An inflated cushion at the root of a wearable cloth arm has to stay fast to a flat plastic bar behind it. This part joins the two.

- Bar: 76 mm high and 5 mm thick, running on past the cushion at one end. It is slid in endways after the cushion is finished.
- Cushion: its back wall is coated nylon cloth, 76 mm high and 76 mm long. The last 6 mm of that length, next to the arm's first fold, must stay free for another joint.
- In a proof test at 150 kPa the cushion's upper and lower margins each pull away from the bar with 4.9 N per mm of length.
- The joint to the cushion must not pierce its air room.
- Two cushions per arm, so 20 a year.

A flat patch cemented to the bar's face would be peeled off from its edges by those 4.9 N/mm. So this one goes right round the bar as a sleeve, and carries the pull as plain tension.

It is the same 0.5 mm coated nylon as the cushion, so it can be heat-sealed to the back wall without a stitch. The cloth bears about 20 N/mm, some four times the load.

The laser cuts a strip 70 mm wide, which leaves the last 6 mm of the cushion free, and about 166 mm long. Rolled up, it has a 76 mm back, two turns of 2.5 mm inner radius round the bar's edges, and two ends of 37 mm that lie on the cushion's wall. The ends stop 2 mm short of each other, so they never overlap and the sleeve lies flat. Almost the whole height of the wall is left for the weld.

The model, in CadQuery:

```python
"""Root patch. A sleeve for the root bar. Both its ends are welded to the bare root wall, on a backing strip in the sleeve. It takes the cushion's pull, 4.9 N/mm in the proof test, as plain tension, so that its cement is not peeled"""

import cadquery as cq

CLOTH = 0.5  # nylon with a TPU coat on both faces; it bears 20 N/mm, and a seam 6 N/mm in peel
TRUNK_EDGE = 38
ROOT_CUFF = 6
ROOT_LENGTH = 76
ROOT_BAR_THICK = 5
SLEEVE_WIDTH = ROOT_LENGTH - ROOT_CUFF
SLEEVE_GAP = 2  # between the sleeve's two ends

width = SLEEVE_WIDTH
thickness = CLOTH
inner_length = 2 * TRUNK_EDGE + ROOT_BAR_THICK

# The closed sleeve around the bar
strip = (
    cq.Workplane("XZ", origin=(-SLEEVE_GAP / 2, 0, -ROOT_BAR_THICK / 2))
    .slot2D(inner_length + 2 * thickness, ROOT_BAR_THICK + 2 * thickness)
    .slot2D(inner_length, ROOT_BAR_THICK)
    .extrude(width / 2, both=True)
)

# The gap between its ends, in the upper wall
gap = cq.Workplane("XY", origin=(-SLEEVE_GAP / 2, 0, 0)).box(SLEEVE_GAP, width + 2, 4 * thickness)

result = strip.cut(gap)
```
